- Lower half of the cover round a rose clipper's lever drive. It keeps twigs and sap out.
- Datum: x along the tool's axis from the arm's last joint, z upward. The upper cover meets it at z = 0.
- A 40 mm tube on the axis ends at x = 102. There follows a plate 50 wide and 32 high, 5 thick.
- Two arms run on to x = 134, at y = ±17 to 25, with undersides at z = -11 and M3 threads at (122, ±21).
- A lever hub of radius 8 turns just in front of the plate, from x = 107.5 to 113.5.
- A fixed blade lies from z = -3 to 0 and leaves at the front. It spans y = ±26 from x = 110 to 134 and then narrows; its +y edge runs from (140, 26) to (166, 14), its -y edge from (134, -26) by (148, -15) to (170, -13). Its pivot screw at (160, 4) reaches z = -10.
- The upper cover's screws, 2.9 mm, come down at (98, ±25) and (153, -23.5).
- Light knocks. 2 a year.

A thin curved shell that carries no cutting force suits printed PETG. Supports hold its hollow side and crown while it prints.

The wall is 2.4 mm, thinning to 2 at the front. The outside follows what lies within: 22.5 mm deep round the tube, then falling to 12.5 at the front, so that the tool slips between stems. At the pivot about 2 mm stays free under the screw's end.

Two 9 mm bosses stand against the arms' undersides and take the M3 screws, whose heads sink into 6 mm holes. The cover therefore stays on when the upper one is lifted off. The upper cover's three screws bite into solid corners, left where the inner room narrows.

At the back a 40.3 mm half bore seats on the tube. At the front a slot 0.6 mm deeper than the blade lets it out without touching. This slot also opens the +y flank from x = 140 on, where a plain 2.4 mm wall would leave a gap up to 5 mm wide beside the blade and let twigs and sap in. That wall therefore grows inward to a line from (140, 24) to (168, 9), its top at z = -3.6, so that it reaches under the blade's edge; it is 5 to 9 mm thick there. Just behind, from x = 138 to 140, it reaches y = 26.6 at full height, or 1.4 mm would stay open beside the blade. At the front the blade ends at y = -13, and the slot starts at y = -13.8: from y = -19 on, it would leave a second hole 6 mm wide. This cover leaves only 0.6 to 0.8 mm round the blade. The upper cover's slot still starts at y = -19 and leaves such a hole above z = 0, so its designer is asked to start it at y = -13.8 too.

The part in CadQuery (millimetres):

```python
"""Lower clipper cover."""

import math
import cadquery as cq

TUBE_D = 40
TUBE_X = (28, 102)
FLUTE_END = 90
HEAD_WALL = 5
HEAD_HALF = 25
HEAD_H = 16
HEAD_ROUND = 5
HEAD_ARM_H = 8
COVER_SCREWS = [(122, -21), (122, 21)]
BLADE_T = 3
CLIP_BACK = [(95, -26.5, 26.5, 6, 18, 22.5), (97, -29, 29, 8, 18, 22.5), (101, -30, 30, 8, 16, 22.5), (110, -30, 30, 8, 16, 22.5)]
CLIP_ROWS = CLIP_BACK + [(120, -30, 30, 8, 9, 18), (148, -30, 30, 7, 8, 16), (158, -30, 25, 7, 7, 15), (170, -21, 16, 6, 5, 12.5)]
CLIP_WALL = 2.4
CLIP_BULGE = 1 / 6
CLIP_SCREWS = [(98, -25), (98, 25), (153, -23.5)]
CLEAR = {2: 2.4, 2.5: 2.9, 3: 3.4, 4: 4.5, 5: 5.5, 6: 6.6}
PILOT = {2.2: 1.7, 2.9: 2.3, 3: 2.3, 3.5: 2.8}

HEAD_UNDER = -BLADE_T - HEAD_ARM_H
# At +y the wall reaches under the fixed blade's edge from x = 140 on, and stands close beside it just behind
CLIP_ROOM = [(101.8, -25.3), (108, -25.3), (109.5, -27.4), (146, -27.4), (149, -19), (168, -19), (168, 9), (140, 24), (140, 26.6), (138, 26.6), (138, 27.4), (109.5, 27.4), (108, 25.3), (101.8, 25.3)]


def rods(d, points, z, depth):
    """Upright cylinders reaching down from height z."""
    return cq.Workplane("XY", origin=(0, 0, z)).pushPoints(points).circle(d / 2).extrude(-depth)


def cover_skin(wall=0):
    """The cover as a solid, or the room that lies a wall inside it: two flanks, round shoulders and a flat crown."""
    sections = []
    for x, left, right, flank, shoulder, crown in CLIP_ROWS:
        left, right, flank, shoulder, crown = left + wall, right - wall, -(flank - wall / 2), shoulder - wall / 2, -(crown - wall)
        bulge = -CLIP_BULGE * math.hypot(shoulder, crown - flank)
        sections.append(
            cq.Workplane("YZ", origin=(x, 0, 0))
            .moveTo(right, flank)
            .lineTo(right, 0)
            .lineTo(left, 0)
            .lineTo(left, flank)
            .sagittaArc((left + shoulder, crown), bulge)
            .lineTo(right - shoulder, crown)
            .sagittaArc((right, flank), bulge)
            .close()
            .val()
        )
    return cq.Workplane(obj=cq.Solid.makeLoft(sections, True))


def cover_half():
    """The cover's shell with the room for head and lever, the tube's seat and the blade's slot."""
    outline = cq.Workplane("XY", origin=(0, 0, -TUBE_D)).polyline(CLIP_ROOM).close().extrude(2 * TUBE_D)
    head = (
        cq.Workplane("YZ", origin=(TUBE_X[1] + HEAD_WALL / 2, 0, 0))
        .rect(2 * (HEAD_HALF + 0.3), 2 * (HEAD_H + 0.3))
        .extrude(HEAD_WALL / 2 + 0.2, both=True)
        .edges("|X")
        .fillet(HEAD_ROUND)
    )
    room = cover_skin(CLIP_WALL).intersect(outline).union(head)
    seat = cq.Workplane("YZ", origin=(FLUTE_END, 0, 0)).circle((TUBE_D + 0.3) / 2).extrude(TUBE_X[1] - FLUTE_END)
    slot = cq.Workplane("XY").box(40, 45.8, 2 * (BLADE_T + 0.6)).translate((160, 9.1, 0))
    return cover_skin().cut(room).cut(seat).cut(slot)


posts = cover_skin(CLIP_WALL / 2).intersect(rods(9, COVER_SCREWS, HEAD_UNDER, 10))

cover = (
    cover_half()
    .union(posts)
    .cut(rods(CLEAR[3], COVER_SCREWS, HEAD_UNDER, 3))
    .cut(rods(6, COVER_SCREWS, HEAD_UNDER - 3, 10))
    # Pilot holes for thread-forming screws
    .cut(rods(PILOT[2.9], CLIP_SCREWS, 0, 10))
)

result = cover
```
